- Carries a robot arm on a table frame and passes its forces into two rails.
- Datum: the arm's upright axis, x to the front.
- Above: the arm's foot, 208 mm square, with four M10 bolts on a 170 mm square. The bolts reach 16 mm below the foot.
- Below: two rails, 40 mm wide, run along x at y = ±95 mm. Each is drilled upright for M8 at x = ±55 mm.
- Around: an opening of 241 × 241 mm in a table top 20 mm thick that lies on the same rails. The surfaces are to be flush.
- Tilting moment from the arm: about 820 N m at the foot, in any direction. The shoulder drive's peak torque gives 520 N m of it; the rest comes from the swung arm's push of about 0.74 kN at the shoulder, 400 mm above the foot.
- An exchanged arm must return to the same place.
- One per cell, 1,500 a year.

To lie flush the plate must be 20 mm thick, and that also gives the M10 bolts their full 16 mm of thread. The shoulder's 520 N m swings an upright, empty arm whose mass acts, by my estimate, about 0.7 m from the shoulder. The arm pushes back there with 520 / 0.7 = 0.74 kN, and 0.4 m above the foot that adds 300 N m. At 820 N m two bolts share 820 / 0.17 = 4.8 kN, about 2.4 kN each. They stand at y = ±85 mm, over the rails, so their pull hardly bends the plate.

I cut a 240 mm square with 8 mm corners from 6061-T6 plate by laser, then drill and tap it. Four M8 threads from below take the rail bolts.

Bolts in clearance holes do not locate a foot. Three 10 mm pins do: two against its front edge and one against its right edge. Their centres lie 109 mm from the foot's middle lines, so they touch the 208 mm foot. The plate is tumbled and painted.

The model, in build123d:

```python
"""Mounting plate."""

import math
from collections import namedtuple
from build123d import *

SUB = Mode.SUBTRACT


def top(z, x=0, y=0):
    return Plane((x, y, z), x_dir=(1, 0, 0), z_dir=(0, 0, 1))


def under(z, x=0, y=0):
    return Plane((x, y, z), x_dir=(1, 0, 0), z_dir=(0, 0, -1))


def polar(r, angle):
    return r * math.cos(math.radians(angle)), r * math.sin(math.radians(angle))


def both(*spots):
    """Each spot, and its mirror image across the first axis."""
    return tuple((u, s * v, *more) for u, v, *more in spots for s in (1, -1))


def normals(rounds):
    """The outward direction of each straight that joins a round (u, v, radius) to the next, anticlockwise. A negative radius is a hollow."""
    return [math.degrees(math.atan2(b[1] - a[1], b[0] - a[0]) - math.acos((a[2] - b[2]) / math.dist(a[:2], b[:2]))) for a, b in zip(rounds, rounds[1:] + rounds[:1])]


def arcs_of(rounds):
    """For each round: centre, radius, the direction at which its arc starts, and its sweep."""
    if len(rounds) == 1:
        return [(Vector(rounds[0][:2]), rounds[0][2], 90, 360)]
    ways = normals(rounds)
    return [(Vector(u, v), r, ways[k - 1], (ways[k] - ways[k - 1]) % 360 - 360 * (r < 0)) for k, (u, v, r) in enumerate(rounds)]


def outline(rounds, inset=0):
    """The face that a string drawn round the rounds encloses."""
    arcs = [[c + Vector(polar(r - inset, a + sweep * t)) for t in (0, 0.5, 1)] for c, r, a, sweep in arcs_of(rounds)]
    if len(rounds) == 1:
        return Face(Wire.make_circle(rounds[0][2] - inset, top(0, *rounds[0][:2])))
    return Face(Wire([e for a, b in zip(arcs, arcs[1:] + arcs[:1]) for e in (Edge.make_three_point_arc(*a), Edge.make_line(a[2], b[0]))]))


def eased(corners):
    """Lines and arcs through corners (u, v) or (u, v, radius)."""
    edges, here = [], Vector(corners[0][:2])
    for a, b, c in zip(corners, corners[1:], corners[2:]):
        p, radius = Vector(b[:2]), b[2] if len(b) > 2 else 0
        to, on = (Vector(a[:2]) - p).normalized(), (Vector(c[:2]) - p).normalized()
        half = math.radians(to.get_angle(on)) / 2
        leg = radius / math.tan(half)
        edges.append(Edge.make_line(here, p + to * leg))
        if radius:
            edges.append(Edge.make_three_point_arc(p + to * leg, p + (to + on).normalized() * (radius / math.sin(half) - radius), p + on * leg))
        here = p + on * leg
    return [*edges, Edge.make_line(here, Vector(corners[-1][:2]))]


def shape_of(corners):
    """The face inside a closed run of corners; the first one is sharp."""
    return Face(Wire(eased([*corners, corners[0]])))


def spun(corners, at=Plane.XY):
    """A solid of revolution about z, from corners (radius, z) or (radius, z, edge radius)."""
    return at * Solid.revolve(Plane.XZ * shape_of(corners), 360, Axis.Z)


def prism(face, low, high, at=Plane.XY):
    return at * Solid.extrude(Pos(0, 0, low) * face, (0, 0, high - low))


def band(inner, outer, low, high, at=Plane.XY):
    """A ring between two radii."""
    return spun([(inner, low), (outer, low), (outer, high), (inner, high)], at)


def rise(length, degrees):
    return length * math.tan(math.radians(degrees))


PITCH = {3: 0.5, 4: 0.7, 5: 0.8, 6: 1, 8: 1.25, 10: 1.5, 12: 1.75, 16: 1.5}
LEAD_IN = 0.5
TIGHT = 0.02
Drilled = namedtuple("Drilled", "name face spots d depth point", defaults=(20,))  # point: slope of the drill's tip
Tapped = namedtuple("Tapped", "name face spots d depth")  # drilled three pitches deeper
Reamed = namedtuple("Reamed", "name face spots d depth")  # drilled 2 deeper
Pocket = namedtuple("Pocket", "name face spots d depth")
Seat = namedtuple("Seat", "name face spots d depth")  # H7, with a lead-in
Groove = namedtuple("Groove", "name face spots d depth")  # for a circlip; depth: of its floor
Track = namedtuple("Track", "name face spots d depth")  # for an O-ring in a face; d: of its middle
Rebate = namedtuple("Rebate", "name face spots d depth")  # seat of a face seal; d: of the spigot that centres it
CLIP_W = 1.3
TRACK_W = 4
REBATE_W = 6
Window = namedtuple("Window", "name face rounds inset depth")


def pilot_of(hole):
    """Diameter and depth of the drill that goes before a tap or a reamer."""
    if isinstance(hole, Tapped):
        return round(hole.d - PITCH[hole.d] + 0.01, 1), hole.depth + 3 * PITCH[hole.d]
    return (round(hole.d - 0.2, 1), hole.depth + 2) if isinstance(hole, Reamed) else (hole.d, hole.depth)


def span_of(groove):
    """Inner and outer radius of a groove in a face."""
    r = groove.d / 2
    return (r, r + REBATE_W) if isinstance(groove, Rebate) else (r - TRACK_W / 2, r + TRACK_W / 2)


def machine(features):
    """Cuts the features from the part that is being built."""
    for f in features:
        if isinstance(f, Window):
            add(prism(outline(f.rounds, f.inset), -f.depth, 0, f.face), mode=SUB)
            continue
        r, (drill, deep) = f.d / 2, pilot_of(f)
        if isinstance(f, (Track, Rebate)):
            add(band(*span_of(f), -f.depth, 0, f.face), mode=SUB)
            continue
        if isinstance(f, Pocket):
            wall = [(r, 0), (r, -f.depth), (0, -f.depth)]
        elif isinstance(f, Groove):
            wall = [(1, 0), (1, CLIP_W - f.depth), (r, CLIP_W - f.depth), (r, -f.depth), (0, -f.depth)]
        elif isinstance(f, Seat):
            wall = [(r + LEAD_IN, 0), (r, -LEAD_IN), (r, -f.depth), (0, -f.depth)]
        else:
            step = [] if isinstance(f, Drilled) else [(r, -f.depth), (drill / 2, -f.depth)]
            wall = [(r, 0), *step, (drill / 2, -deep), (0, -deep - rise(drill / 2, f.point if isinstance(f, Drilled) else 20))]
        with Locations(f.face):
            with Locations(*f.spots):
                add(spun([(0, 0), *wall]), mode=SUB)


FOOT = 208
FOOT_BOLTS = 170
FOOT_SPOTS = both((FOOT_BOLTS / 2, FOOT_BOLTS / 2), (-FOOT_BOLTS / 2, FOOT_BOLTS / 2))
TOP_T = 20
PAD_BOLT = (55, 95)
PAD, PAD_R, PAD_PINS = 240, 8, ((FOOT / 2 + 5, 76), (FOOT / 2 + 5, -76), (-76, -FOOT / 2 - 5))


def rectangle(x0, x1, y0, y1, r):
    return [(x1 - r, y0 + r, r), (x1 - r, y1 - r, r), (x0 + r, y1 - r, r), (x0 + r, y0 + r, r)]


PAD_ROUNDS = rectangle(-PAD / 2, PAD / 2, -PAD / 2, PAD / 2, PAD_R)
PAD_SCREWS = both(PAD_BOLT, (-PAD_BOLT[0], PAD_BOLT[1]))
PAD_CUTS = [Tapped("foot bolts", top(TOP_T), FOOT_SPOTS, 10, TOP_T + 4), Reamed("stop pins", top(TOP_T), PAD_PINS, 10 - TIGHT, 12), Tapped("rail bolts", under(0), PAD_SCREWS, 8, TOP_T + 3)]
rounds = PAD_ROUNDS
thickness = TOP_T
openings = []
features = PAD_CUTS

with BuildPart() as plate:
    with BuildSketch():
        add(outline(rounds))
        for spot, d in openings:
            with Locations(spot):
                Circle(d / 2, mode=SUB)
    extrude(amount=thickness)
    machine(features)

result = plate.part
```
